Two of these rolls push 1.2 mm steel welding wire through a robot's wire feeder, so we need 2,400 a year. The datum is the frame face that the roll runs against.

- The roll turns on a bronze bush, 14 mm outside and 16 mm long, on a fixed axle with 20 mm between frame and head.
- The wire runs 14 mm from the face, its centre 19.85 mm above the roll's axis.
- A plain pressure roll, 30 mm in diameter, lies between 9 and 18 mm from the face and presses the wire down with 440 N. It must touch nothing but the wire.
- The motor's pinion has 20 teeth of module 1 at 20°. It lies between 0.2 and 8.2 mm from the face, 32 mm from the roll's axis.
- The other roll's axis is 50 mm away.

The motor gives 1.8 N m, shared by both rolls. Wire dust gets everywhere.

Drive and grip are in one piece, so no key or screw can work loose. At 32 mm from a 20-tooth pinion, the gear has 44 teeth. It is 46 mm across, which leaves 4 mm to the other roll's, and 8 mm wide, so it ends before the pressure roll begins.

The rest is a plain 40 mm rim. That is less than the gear's 41.5 mm root circle, so the hob runs out freely. A 60° V groove, 13.8 mm from the gear's face, centres the wire and grips it on two flanks. The wire stands 0.45 mm out of it, so the pressure roll bears on the wire and not on the rim.

At 19.6 mm wide, the roll has 0.4 mm of end play on its axle. I turn and hob it in 16MnCr5 and case-harden it, because the wire would soon wear a soft groove. The 14 mm bore is ground for the bush.

The model, in CadQuery:

```python
"""Feed roll, about z. z = 0 is the gear's face, which stands 0.2 mm off the frame face in the middle of the end play; z runs away from the frame."""

import math
import cadquery as cq

LEAD = 0.5


def polar(radius, angle):
    return radius * math.cos(math.radians(angle)), radius * math.sin(math.radians(angle))


VEE_ROOT = 0.5
MODULE, TEETH, GEAR_WIDTH = 1, 44, 8
BACKLASH = 0.06 * MODULE


def tooth_gaps():
    """The involute gaps of a spur gear, 20 degrees, with a tooth on +x."""
    pitch_r = MODULE * TEETH / 2
    base_r, root_r, over_r = pitch_r * math.cos(math.radians(20)), pitch_r - 1.25 * MODULE, pitch_r + 1.2 * MODULE

    def unrolled(r):
        a = math.acos(min(base_r / r, 1))
        return math.tan(a) - a

    def half(r):
        return math.degrees((math.pi * MODULE / 2 + BACKLASH) / (2 * pitch_r) + unrolled(r) - unrolled(pitch_r))

    left, right = [[polar(r, side * half(r)) for r in (root_r, (root_r + over_r) / 2, over_r)] for side in (1, -1)]
    gap = (
        cq.Workplane("XY")
        .moveTo(*left[0])
        .threePointArc(left[1], left[2])
        .lineTo(*right[2])
        .threePointArc(right[1], right[0])
        .close()
        .extrude(GEAR_WIDTH)
        .val()
    )
    return cq.Workplane("XY").polarArray(0, 180 / TEETH, 360, TEETH).eachpoint(lambda loc: gap.moved(loc))


FRAME_FLOOR = -14
ROLL_D = 40
BORE_D = 14
WIRE_GROOVE = 1.35
ROLL_PLAY, ROLL_WIDTH = 0.2, 19.6

tip_r, roll_r, bore_r = MODULE * (TEETH + 2) / 2, ROLL_D / 2, BORE_D / 2

blank = (
    cq.Workplane("XZ")
    .polyline([
        (tip_r - LEAD, 0),
        (tip_r, LEAD),
        (tip_r, GEAR_WIDTH - LEAD),
        (tip_r - LEAD, GEAR_WIDTH),
        (roll_r, GEAR_WIDTH),
        (roll_r, ROLL_WIDTH - LEAD),
        (roll_r - LEAD, ROLL_WIDTH),
        (bore_r + LEAD, ROLL_WIDTH),
        (bore_r, ROLL_WIDTH - LEAD),
        (bore_r, LEAD),
        (bore_r + LEAD, 0),
    ])
    .close()
    .revolve(360, (0, 0), (0, 1))
)

# The wire groove: a 60 degree vee with a round root
vee_r = roll_r - WIRE_GROOVE
leg = VEE_ROOT / math.tan(math.radians(30))
vee = (
    cq.Workplane("XZ", origin=(vee_r, 0, -FRAME_FLOOR - ROLL_PLAY))
    .moveTo(*polar(leg, 30))
    .threePointArc((VEE_ROOT, 0), polar(leg, -30))
    .lineTo(*polar(4, -30))
    .lineTo(*polar(4, 30))
    .close()
    .revolve(360, (-vee_r, 0), (-vee_r, 1))
)

result = blank.cut(vee).cut(tooth_gaps())
```
